In a wheelchair wheel washer, two rollers on one line must turn together, one on each side of the station. Design the shaft that joins them. Positions are measured from the station's middle, right positive.

- All mating bores are 8 mm.
- Roller set screws (M4) stand at ±142 and ±436 mm. Collar set screws (M4) stand at ±458.5 mm, and the collars end at ±462.5 mm. All point the same way.
- A belt pulley between the rollers is held by a 2.5 mm cross pin at +99.5 mm, parallel to the screws.
- The belt pulls up to 611 N at +111.5 mm; the right roller's bore begins at +124 mm.
- Each roller takes up to 3.5 N m. The rollers' own bearings carry the chair.
- Rollers and collars must slide off for service after years in spray.
- Five are needed a year.

The belt sets the strength. Its 611 N acts 12.5 mm from the roller's bore, which gives 7.6 N m. A 7.96 mm round has a section modulus of 49.5 mm³, so bending reaches 154 MPa, and about 165 MPa with 3.5 N m of torsion. Stainless 304, with a yield of about 205 MPa, carries that and resists the spray.

The shaft is sawn from bar, drilled and ground. At 7.96 mm it slides through the 8 mm bores with 0.04 mm of play.

Each of the six set screws gets a flat 6 mm long, 3.5 mm from the axis. The burr a screw raises then stays below the round, and the rollers still slide off. The pulley's torque goes through a 2.5 mm cross hole, 368.5 mm from the right end, instead of through a screw's friction.

Both ends have 0.4 mm chamfers for threading on parts. The shaft is 985 mm long and ends 5.5 mm beyond the right collar and 54.5 mm beyond the left one.

The part in FreeCAD (millimetres):

```python
"""Front shaft. It lies along z, from its right end at z = 0 to its left end; each x is a place from the station's middle, right positive."""

import FreeCAD as App
import Part
from FreeCAD import Vector

SIDES = {"left": -1, "right": 1}
LEAD_IN = 0.4
BAY_X, PLATE_T, HOLDER_T = 289, 8, 6
ROLLER_L = 300
ROLLER_GAP = 1
BAY_HALF = ROLLER_L / 2 + ROLLER_GAP + HOLDER_T
END_FACE = BAY_X + BAY_HALF
END_BACK = END_FACE + PLATE_T
BORE = 8
SHAFT_D = 7.96
SHAFT_END = 468
LONG_SHAFT = 985
SEAT_FLAT = 3.5
SEAT_FLAT_L = 6
SPRING_PIN_D = 2.5
COLLAR_L = 8
COLLAR_GAP = 0.5
PLUG_SHOWS = 6
WIDE_BELT = 15
BELT_ROOM = 3
LINK_BELT_X = 111.5
PULLEY_HUB_L = 6
FRONT_PULLEY_W = WIDE_BELT + BELT_ROOM


def both_sides(*distances):
    return [s * x for s in SIDES.values() for x in distances]


def hub_middle(width):
    """How far a pulley's set screw or pin lies from its outer face."""
    return width + PULLEY_HUB_L / 2


def roller_shaft(flats, pins=()):
    """Flats and pin holes by their x; every shaft has the four flats for its rollers."""
    flats = [*both_sides(*(BAY_X + k * (ROLLER_L - PLUG_SHOWS) / 2 for k in (-1, 1))), *flats]
    return [SHAFT_END - x for x in flats], [SHAFT_END - x for x in pins]


COLLAR_XS = both_sides(END_BACK + COLLAR_GAP + COLLAR_L / 2)
FRONT_PULLEY_X = LINK_BELT_X + FRONT_PULLEY_W / 2


def pin_holes(d, places):
    return [Part.makeCylinder(SPRING_PIN_D / 2, d, Vector(0, d / 2, z), Vector(0, -1, 0)) for z in places]


flats, pins = roller_shaft(COLLAR_XS, [FRONT_PULLEY_X - hub_middle(FRONT_PULLEY_W)])

rod = Part.makeCylinder(SHAFT_D / 2, LONG_SHAFT)
rod = rod.makeChamfer(LEAD_IN, [e for e in rod.Edges if isinstance(e.Curve, Part.Circle)])
tools = [
    Part.makeBox(SHAFT_D, 1, SEAT_FLAT_L, Vector(-SHAFT_D / 2, SEAT_FLAT, z - SEAT_FLAT_L / 2))
    for z in flats
]
tools += pin_holes(BORE, pins)
rod = rod.cut(tools)

result = rod
Part.show(result)
```
